At the outer end of each robot link, one block holds the steering pivot under the link's two rails. Datum: steering axis and the block's underside; x points outward along the link.

Rails: 20 mm wide, centred at y = ±40, undersides at z = 22, ending at x = 30, with M5 nuts anywhere in their lower slots. Nothing may stand out past their ends. Bearings: two 6202 (35 mm outside, 11 mm wide) with a 9 mm spacer, stacked up from z = 0. A ring with three 3.4 mm holes at 21 mm radius (90, 210 and 330 degrees) closes them from below. A gear turns above z = 39. A sensor bridge stands on the top face with M3 screws at x = 22 and −74.5, y = ±23.

A 150 N bump reaches the wheels at the floor, 204 mm below. Four a year, indoors.

The bump puts 150 × 229.5 / 20 = 1.7 kN on the lower bearing, so the seat must be stiff and true: milled 6061-T6, then painted with the seat and the M3 threads masked, since a coat of paint is thicker than the seat's tolerance.

The bearing stack is 31 mm tall, but the rails sit at 22 mm. So the plate is 22 mm thick, and a 46 mm boss carries the seat up between the rails to 33 mm, clear of the gear. That keeps the bearings 20 mm apart without raising the link.

Both bearings enter from below against one 2 mm lip. The 34.98 mm seat is therefore cut in a single set-up, and the two cannot be out of line. The retainer's M3 threads are cut from the same side.

The plate is 110 x 100 mm, flush with the rails' ends and sides. Four M5 screws, 90 mm apart along the rails, resist the tipping. Their heads sink 7 mm, which leaves 15 mm under the head for a 20 mm screw. Four M3 threads in the top take the bridge.

The model, in CadQuery:

```python
"""Bearing block."""

import math
import cadquery as cq

RAIL = 20
RAIL_Y = 40
RAIL_NOSE = 30
RAIL_OUT = RAIL_Y + RAIL / 2
CLEAR = {3: 3.4, 4: 4.5, 5: 5.5}
BEARING_D = 35
BEARING_W = 11
SPACER_T = 9
LIP_D = 30
LIP_T = 2
SEAT_D, SEAT_DEPTH = BEARING_D - 0.02, 2 * BEARING_W + SPACER_T  # N7
BOSS_D, BOSS_TOP = 46, SEAT_DEPTH + LIP_T
LEAD_IN = 0.5
RETAINER_HOLE_R = 21
BLOCK_L, BLOCK_T, BLOCK_SCREW_X, BLOCK_SINK = 110, 22, (20, -70), 7
MODULE = 1.5
TEETH = 35
GEAR_CENTRES = MODULE * TEETH
BRIDGE_W = 56
BRIDGE_NOSE = 35
BRIDGE_LEG = 10
BRIDGE_SCREW_IN = 3


def polar(r, angle):
    return r * math.cos(math.radians(angle)), r * math.sin(math.radians(angle))


def ring_of(r, count, start=0):
    return [polar(r, start + 360 * k / count) for k in range(count)]


def grid(pitch, x=0, y=0):
    return [(x + i * pitch[0] / 2, y + j * pitch[1] / 2) for i in (-1, 1) for j in (-1, 1)]


SIDES = (-1, 1)
RETAINER_HOLES = ring_of(RETAINER_HOLE_R, 3, 90)
BLOCK_HOLES = [(x, s * RAIL_Y) for x in BLOCK_SCREW_X for s in SIDES]
BRIDGE_X = -GEAR_CENTRES - BRIDGE_NOSE, BRIDGE_NOSE
BRIDGE_FEET = grid((BRIDGE_X[1] - BRIDGE_X[0] - 2 * (BRIDGE_LEG + BRIDGE_SCREW_IN), BRIDGE_W - BRIDGE_LEG), -GEAR_CENTRES / 2)

TAP_DEPTH, SINK_D = 8, 10


def bearing_seat(body):
    """The seat runs up into a boss between the rails. Both bearings go in from below against one lip; the retainer closes the seat."""
    r = SEAT_D / 2
    boss = cq.Workplane("XY", origin=(0, 0, BLOCK_T)).circle(BOSS_D / 2).extrude(BOSS_TOP - BLOCK_T)
    seat = (
        cq.Workplane("XZ")
        .polyline([(0, 0), (r + LEAD_IN, 0), (r, LEAD_IN), (r, SEAT_DEPTH), (LIP_D / 2, SEAT_DEPTH), (LIP_D / 2, BOSS_TOP), (0, BOSS_TOP)])
        .close()
        .revolve(360, (0, 0), (0, 1))
    )
    return tapped_m3(body.union(boss).cut(seat), 0, 1, RETAINER_HOLES)


def tapped_m3(body, face, way, at):
    return (
        body.copyWorkplane(cq.Workplane("XY", origin=(0, 0, face)))
        .pushPoints(at).circle(3 / 2).cutBlind(way * TAP_DEPTH)
        .pushPoints(at).circle(2.5 / 2).cutBlind(way * (TAP_DEPTH + 2))
    )


block = (
    cq.Workplane("XY")
    .moveTo(RAIL_NOSE - BLOCK_L / 2, 0)
    .rect(BLOCK_L, 2 * RAIL_OUT)
    .extrude(BLOCK_T)
)
block = bearing_seat(block)
block = (
    block.copyWorkplane(cq.Workplane("XY"))
    .pushPoints(BLOCK_HOLES).circle(CLEAR[5] / 2).cutBlind(BLOCK_T)
    .pushPoints(BLOCK_HOLES).circle(SINK_D / 2).cutBlind(BLOCK_SINK)
)
block = tapped_m3(block, BLOCK_T, -1, BRIDGE_FEET)

result = block
```
